- **Job:** one half of a ring that holds nine free-turning rollers. Two rings side by side make a 100 mm robot wheel; this half forms one of the wheel's side faces.
- **Datum:** wheel axis and the split plane between the halves; angles from a roller's middle.
- **Rollers:** every 40°, axes in the split plane, tangent at 40.5 mm radius. Each is 19 mm across and 20 mm long over its 5 mm tube, on a 3 × 26 mm steel pin that must not turn.
- **Other half:** nine holes, 2.3 mm across and 1.9 mm deep, at 45.4 mm radius, midway between rollers.
- **Outer face:** 7.5 mm from the split. It may meet a 57 mm hub flange with a 27.8 × 3 mm spigot.
- **Bolts:** M4 on a 48 mm circle, at every 60° from 0°, and at 90°, 210° and 330°. They end here in nuts, 7 mm over flats and up to 5 mm high, or in M4 cap heads, none proud, or run on into the hub.
- **Load:** 38 N on one roller.
- **Quantity:** 8,000 a year, for dry floors.

Nine pin seats, nut pockets and pegs in one small piece, 8,000 times a year, justify a mould. Glass-filled nylon, PA6-GF30, is stiff enough for the seats: half of 38 N on 3 × 2.5 mm is 2.5 MPa.

- **Roller pockets:** 20.4 mm wide, which leaves the tube 0.4 mm of end play. Their floor lies at 30.5 mm radius, 0.5 mm clear of the roller. The teeth between them end at 48 mm radius, 2 mm short of the floor.
- **Pin seats:** half-rounds sized to nip the pin by 0.06 mm when the halves close. Coned ends centre it as it is laid in.
- **Nuts:** twelve hexagon pockets, three of them spare, 7.2 mm over flats and 5 mm deep, hold them from turning and keep them flush.
- **Pegs:** nine, 2 mm across and 1.6 mm long, locate the other half.
- **Moulding:** walls have draft, and the middle is cored from the hidden split side, leaving a 2.6 mm face. The teeth have shallow triangular recesses.

The model, in build123d:

```python
"""Face shell."""

from math import hypot, radians, sin, tan
from build123d import *

WHEEL_D = 100
M4_HOLE = 4.4
ROLLERS = 9
ROLLER_D = 19
TUBE_D = 5
PIN_D, PIN_L, PIN_NIP = 3, 26, 0.06  # ISO 2338 dowel, nipped between the shells
SEAT_CONE, POCKET_LEAD_IN = 1, 0.3  # they centre pin and tube as a roller is laid in
ROW_PITCH, WHEEL_W, TOOTH_W = 20, 35, 11
TOOTH_R, TOOTH_CORNER_R, TOOTH_EDGE_R = 48, 1.2, 0.6
POCKET_W, POCKET_FLOOR, POCKET_CORNER_R = 20.4, 30.5, 2
RECESS_RIM, RECESS_DEPTH = 1.5, 1.5
WHEEL_BOSS_D, WHEEL_BORE, BOLT_PCD, WHEEL_HOLES = 59, 28, 48, 12
NUT_POCKET_AF, NUT_POCKET_DEPTH = 7.2, 5  # for M4 nuts, ISO 10511 and ISO 4032
MARKS, MARK_D, MARK_R, MARK_ANGLE, MARK_DEPTH = 4, 5, 18, 15, 0.3  # round marks in the face, beside the bore
DRAFT, CORE_DRAFT, WALL, RIB, CORE_PIN_D, CORE_PIN_R, CORE_SLOT_L = 1, 0.6, 2.6, 2, 2.6, 27, 3.1
TOOTH_PEG_R = 45.4
PEG_D = 2
PEG_L = 1.6
PEG_CHAMFER = 0.3
PIN_R = (WHEEL_D - ROLLER_D) / 2
PITCH = 360 / ROLLERS
FACE_H = (WHEEL_W - ROW_PITCH) / 2
UP = (Align.CENTER, Align.CENTER, Align.MIN)
DOWN = (Align.CENTER, Align.CENTER, Align.MAX)


def shell_body(height):
    """A shell's outer form: nine recessed teeth round a boss."""
    apex = (POCKET_W / 2 + RECESS_RIM) / sin(radians(PITCH / 2))
    length = TOOTH_R - RECESS_RIM - apex
    half = length * tan(radians(PITCH / 2))
    with BuildSketch() as recess:
        Polygon((0, 0), (length, -half), (length, half), align=None)
        fillet(recess.vertices(), TOOTH_EDGE_R)
    with BuildPart() as body:
        with BuildSketch() as star:
            Circle(TOOTH_R)
            with PolarLocations(POCKET_FLOOR + WHEEL_D / 4, ROLLERS):
                RectangleRounded(WHEEL_D / 2, POCKET_W, POCKET_CORNER_R, mode=Mode.SUBTRACT)
            fillet([v for v in star.vertices() if hypot(v.X, v.Y) > PIN_R], TOOTH_CORNER_R)
        extrude(amount=TOOTH_W / 2, taper=DRAFT)
        fillet(body.faces().sort_by(Axis.Z)[-1].edges(), TOOTH_EDGE_R)
        with BuildSketch(Plane.XY.offset(TOOTH_W / 2)):
            with PolarLocations(apex, ROLLERS, PITCH / 2):
                add(recess.sketch)
        extrude(amount=-RECESS_DEPTH, taper=2 * DRAFT, mode=Mode.SUBTRACT)
        with BuildSketch(Plane.XY.offset(TOOTH_W / 2)):
            Circle(WHEEL_BOSS_D / 2)
        extrude(amount=height - TOOTH_W / 2, taper=DRAFT)
        fillet(body.faces().sort_by(Axis.Z)[-1].edges(), TOOTH_EDGE_R)
    return body.part


def pin_seat():
    """The room of one pin, along y, with a cone at each end."""
    with BuildPart() as seat:
        Cylinder((PIN_D - PIN_NIP) / 2, PIN_L + 2 * SEAT_CONE, rotation=(90, 0, 0))
        chamfer(seat.edges().filter_by(GeomType.CIRCLE), SEAT_CONE)
    return seat.part


def shell_hollows(height, coring):
    """What both shells have from the split face: bore, bolt holes, pin seats with their lead-ins, and coring."""
    growth, seat = height * tan(radians(CORE_DRAFT)), pin_seat()
    with BuildPart() as hollows:
        with BuildSketch():
            Circle(WHEEL_BORE / 2 + growth)
            with PolarLocations(BOLT_PCD / 2, WHEEL_HOLES):
                Circle(M4_HOLE / 2 + growth)
        extrude(amount=height, taper=CORE_DRAFT)
        with PolarLocations(POCKET_FLOOR, ROLLERS, PITCH / 2):
            Cylinder(RIB / 2, TOOTH_W / 2 - WALL, align=UP)
        with PolarLocations(PIN_R, ROLLERS):
            add(seat)
        with BuildSketch():
            with PolarLocations(PIN_R, ROLLERS):
                Rectangle(TUBE_D + 4 * POCKET_LEAD_IN, POCKET_W + 2 * POCKET_LEAD_IN)
        extrude(amount=2 * POCKET_LEAD_IN, taper=45)
        with BuildSketch():
            add(coring)
        extrude(amount=height - WALL, taper=CORE_DRAFT)
    return hollows.part


def face_shell_outside():
    """The face shell before it is hollowed: twelve hexagon pockets, and the marks beside the bore."""
    body = shell_body(FACE_H)
    with BuildPart() as shell:
        add(body)
        with BuildSketch(Plane.XY.offset(FACE_H - NUT_POCKET_DEPTH)):
            with PolarLocations(BOLT_PCD / 2, WHEEL_HOLES):
                RegularPolygon(NUT_POCKET_AF / 2, 6, major_radius=False, rotation=30)
        extrude(amount=NUT_POCKET_DEPTH, taper=-CORE_DRAFT, mode=Mode.SUBTRACT)
        with Locations((0, 0, FACE_H)):
            with PolarLocations(MARK_R, MARKS, MARK_ANGLE):
                Hole(MARK_D / 2, MARK_DEPTH)
    return shell.part


with BuildSketch() as coring:
    Circle((BOLT_PCD - NUT_POCKET_AF) / 2 - RIB)
    Circle(WHEEL_BORE / 2 + RIB, mode=Mode.SUBTRACT)
    with PolarLocations(BOLT_PCD / 2, WHEEL_HOLES // 2):
        Rectangle(BOLT_PCD / 2, RIB, mode=Mode.SUBTRACT)
    with PolarLocations(WHEEL_BORE / 2 + RIB + CORE_SLOT_L, WHEEL_HOLES, 180 / WHEEL_HOLES):
        SlotCenterToCenter(CORE_SLOT_L, CORE_PIN_D)
    with PolarLocations(CORE_PIN_R, WHEEL_HOLES, 180 / WHEEL_HOLES):
        Circle(CORE_PIN_D / 2)
outside, hollows = face_shell_outside(), shell_hollows(FACE_H, coring.sketch)
with BuildPart() as shell:
    add(outside)
    add(hollows, mode=Mode.SUBTRACT)
    with PolarLocations(TOOTH_PEG_R, ROLLERS, PITCH / 2):
        Cylinder(PEG_D / 2, PEG_L, align=DOWN)
    chamfer(shell.edges().group_by(Axis.Z)[0], PEG_CHAMFER)

result = shell.part
```
